Design the worm shaft of a lift drive. Datum: the plane through the wheel's axis, square to the shaft, with plus toward the motor.

- Wheel: bronze, 37 teeth, module 2.5 in the normal section, right-hand helix 17.6°, 65 mm away. Ratio 9.25:1.
- Bearings 6203 (17 × 40 × 12 mm) at −76 to −64 and +62 to +74 mm, with a 0.5 mm shim inside the rear one. They share one 40 mm through bore, by which the shaft must enter.
- Seals: 22 mm shaft at +53 to +60, 15 mm shaft at −79 to −86.
- Motor: 0.64 N·m at 1,500 rpm, twice that at peak. Its shaft ends at +120; the coupling has a 10 mm D-bore from +108 to +118.5.
- Hand knob: its hub has a 12 mm bore, 27 mm long, from −94 on, and is held by a set screw. The knob idles on the hub until it is pushed in, so that the motor doesn't spin it. It is open at the back, so that a 6 mm hexagon key can also drive the shaft.

Greased, sealed. 150 a year.

The wheel and the centres leave 130 − 97 = 33 mm for the worm's pitch diameter, and the ratio asks for four starts. Over its tips it measures 38 mm, so it passes through the 40 mm bore.

The flanks rub on bronze, so they must be hard and smooth. I take 16MnCr5: turned, threaded, case-hardened, ground on the journals and polished on the flanks. The polished worm also runs in its wheel.

The thread is 44 mm long. Its root, 26.7 mm, stays above the 22 mm neck, so cutting it leaves the seal's track alone. The neck also forms the shoulders for both bearings. Cut off square, each of the four threads would run out at both ends in a feather of about 15° at the tip, which would harden right through and chip into the grease. So both ends of the thread are turned to a 45° cone, 6 mm long, which runs past the root. The threads slope down along it with no edge sharper than 65°, and these edges are rounded before hardening. Full height remains over 32 mm, and the wheel touches the thread only within 10 mm of the middle.

The motor end steps to 15 mm and then to a 10 mm stub, which stops 2 mm short of the motor's shaft. At 1.28 N·m the stub sees about 7 MPa in shear. Stub and tail each have a 1 mm flat. A hexagon socket, 8 mm deep, is broached in the tail's end before hardening.

The model, in build123d:

```python
"""Lift worm."""

import math
from collections import namedtuple
from build123d import *
from build123d.topology import SkipClean

CLOSE = 0.05
EDGE = 0.5
Gearing = namedtuple("Gearing", "teeth starts helix centres rear front")  # rear, front: ends of the worm tube
MODULE = 2.5
PRESSURE_ANGLE = 20
BACKLASH = 0.12
WORM_L = 44
THREAD_CONE = 6  # length of the 45 degree cone at each end of the thread; it runs past the root, so that no thread ends in a feather
LIFT = Gearing(37, 4, 17.6, 65, 80, 78)
WORM_NECK, JOURNAL_D, SEAL_SHAFT, TAIL_D, TAIL_L, STUB_D, STUB_L, FLAT = 22, 17, 15, 12, 20, 10, 12, 1
BEARING_W = 12
PILOT_L = 4
BEARING_SHIM = 0.5
HEX_FLATS, HEX_DEPTH = 6, 8  # socket in the worm's tail, for a hexagon key
CAP_L = 13
LIFT_MOTOR_X = 140
MOTOR_X = 98
SHAFT_L = 20
Z = Vector(0, 0, 1)
Drilling = namedtuple("Drilling", "at along d depth pitch blind sink", defaults=(0, False, 0))


def on(frame, point):
    return (frame * Pos(point)).position


def way(frame, direction):
    return on(frame, direction) - frame.position


def facing(point, direction):
    """The place of a screw or fitting at point whose head looks along direction."""
    return Plane(point, z_dir=direction).location


def pilot_depth(hole):
    """A blind thread is drilled three pitches deeper."""
    return hole.depth + 3 * hole.pitch * hole.blind


def wheel_d(gearing):
    return gearing.teeth * MODULE / math.cos(math.radians(gearing.helix))


def worm_d(gearing):
    return round(2 * gearing.centres - wheel_d(gearing), 1)


def worm_lead(gearing):
    return round(math.pi * wheel_d(gearing) / gearing.teeth * gearing.starts, 3)


def worm_flank(gearing):
    """The pressure angle in a plane through the worm's axis."""
    return round(math.degrees(math.atan(math.tan(math.radians(PRESSURE_ANGLE)) / math.cos(math.radians(gearing.helix)))))


def hex_pilot(gearing):
    return [Drilling(Z * (-gearing.rear - CAP_L - 1 - TAIL_L), Z, HEX_FLATS, HEX_DEPTH + 2, blind=True)]


def half_section(steps):
    """Steps (d, z0, z1), or (d0, d1, z0, z1) for a taper, drawn out from the axis."""
    with BuildSketch(Plane.XZ) as sketch:
        for *d, z0, z1 in steps:
            Polygon(*dict.fromkeys([(0, z0), (d[0] / 2, z0), (d[-1] / 2, z1), (0, z1)]), align=None)
    return sketch.sketch


def turn(*steps, at=Location(), mode=Mode.ADD):
    revolve(at * half_section(steps), Axis(at.position, way(at, Z)), mode=mode)


def bore(*steps, at=Location()):
    turn(*steps, at=at, mode=Mode.SUBTRACT)


def rims(*places):
    """The circular edges at (diameter, z)."""
    return [e for e in edges().filter_by(GeomType.CIRCLE) for d, z in places if abs(2 * e.radius - d) < 0.01 and (e.arc_center - Z * z).length < 0.01]


def break_rims(size, *places):
    chamfer(rims(*places), size)


def drill(holes):
    for hole in holes:
        core, deep = hole.d - hole.pitch, pilot_depth(hole)
        steps = [(hole.d, 0, hole.depth), (core, 0, deep)]
        steps += [(core, 0, deep, deep + 0.3 * core)] * hole.blind + [(hole.sink, hole.d, 0, (hole.sink - hole.d) / 2)] * bool(hole.sink)
        bore(*steps, at=facing(hole.at, hole.along))


def flat_on(d, z0, z1, depth=FLAT, angle=0):
    with Locations(Rot(0, 0, angle) * Pos(d - depth, 0, (z0 + z1) / 2)):
        Box(d, 2 * d, z1 - z0, mode=Mode.SUBTRACT)


def flank_gap(root_d, d, root_w, flank):
    """Width of a groove with straight flanks at the diameter d."""
    return root_w + abs(d - root_d) * math.tan(math.radians(flank))


def cut_helix(root_d, open_d, root_w, flank, lead, starts, z0, z1, lip_d=None):
    """A right-hand groove with straight flanks, which flare at 45 degrees from lip_d on; at z = 0 its middle lies on +x."""
    widths = {d: flank_gap(root_d, d, root_w, flank) for d in (root_d, lip_d or open_d)}
    if lip_d:
        widths[open_d] = flank_gap(lip_d, open_d, widths[lip_d], 45)
    with BuildSketch(Plane.XZ) as section:
        Polygon(*[(d / 2, -w / 2) for d, w in widths.items()], *[(d / 2, w / 2) for d, w in reversed(widths.items())], align=None)
    one_turn = Solid.sweep(section.sketch.face(), Wire([Edge.make_helix(lead, lead, root_d / 2)]), is_frenet=True)
    for start in range(starts):
        for k in range(math.floor(z0 / lead), math.ceil(z1 / lead)):
            add(Pos(0, 0, k * lead) * Rot(0, 0, 360 * start / starts) * one_turn, mode=Mode.SUBTRACT, clean=False)


def worm_groove_w(gearing):
    return worm_lead(gearing) / gearing.starts / 2 + BACKLASH / 2 - 2.5 * MODULE * math.tan(math.radians(worm_flank(gearing)))


def worm_stub_end(gearing):
    return (LIFT_MOTOR_X if gearing is LIFT else MOTOR_X) - SHAFT_L - 2


def worm_blank(gearing):
    with BuildPart() as part:
        rear, front, tail, stub = PILOT_L - gearing.rear, gearing.front - PILOT_L, -gearing.rear - CAP_L - 1, worm_stub_end(gearing)
        turn((TAIL_D - CLOSE, tail - TAIL_L, tail), (SEAL_SHAFT, tail, rear), (JOURNAL_D, rear, front), (WORM_NECK, rear + BEARING_W + BEARING_SHIM, front - BEARING_W),
             (worm_d(gearing) + 2 * MODULE, -WORM_L / 2, WORM_L / 2), (STUB_D, front, stub))
        if stub - STUB_L > front:
            turn((SEAL_SHAFT, front, stub - STUB_L))
        break_rims(EDGE, (TAIL_D - CLOSE, tail - TAIL_L), (SEAL_SHAFT, tail), (JOURNAL_D, rear), (JOURNAL_D, front), (STUB_D, stub),
                   (WORM_NECK, front - BEARING_W))
        break_rims(THREAD_CONE, *[(worm_d(gearing) + 2 * MODULE, z) for z in (-WORM_L / 2, WORM_L / 2)])
    return part.part


def worm_flats(gearing):
    """(diameter, from, to) of the flats for the hand drive and for the coupling."""
    tail, stub = -gearing.rear - CAP_L - 1, worm_stub_end(gearing)
    return (TAIL_D, tail - TAIL_L, tail - 2), (STUB_D, stub - STUB_L + 2, stub)


def hexagon(flats, z0, z1, mode=Mode.ADD):
    with BuildSketch(Plane.XY.offset(z0)) as sketch:
        RegularPolygon(flats / 2, 6, major_radius=False)
    extrude(sketch.sketch, z1 - z0, mode=mode)


gearing = LIFT

with BuildPart() as part:
    add(worm_blank(gearing))
    for flat in worm_flats(gearing):
        flat_on(*flat)
    drill(hex_pilot(gearing))
    hexagon(HEX_FLATS, hex_pilot(gearing)[0].at.Z, hex_pilot(gearing)[0].at.Z + HEX_DEPTH, Mode.SUBTRACT)
    d, lead = worm_d(gearing), worm_lead(gearing)
    with SkipClean():
        cut_helix(d - 2.5 * MODULE, d + 2 * MODULE + 1, worm_groove_w(gearing), worm_flank(gearing), lead, gearing.starts, -WORM_L / 2 - 4, WORM_L / 2 + 4)

result = part.part
```
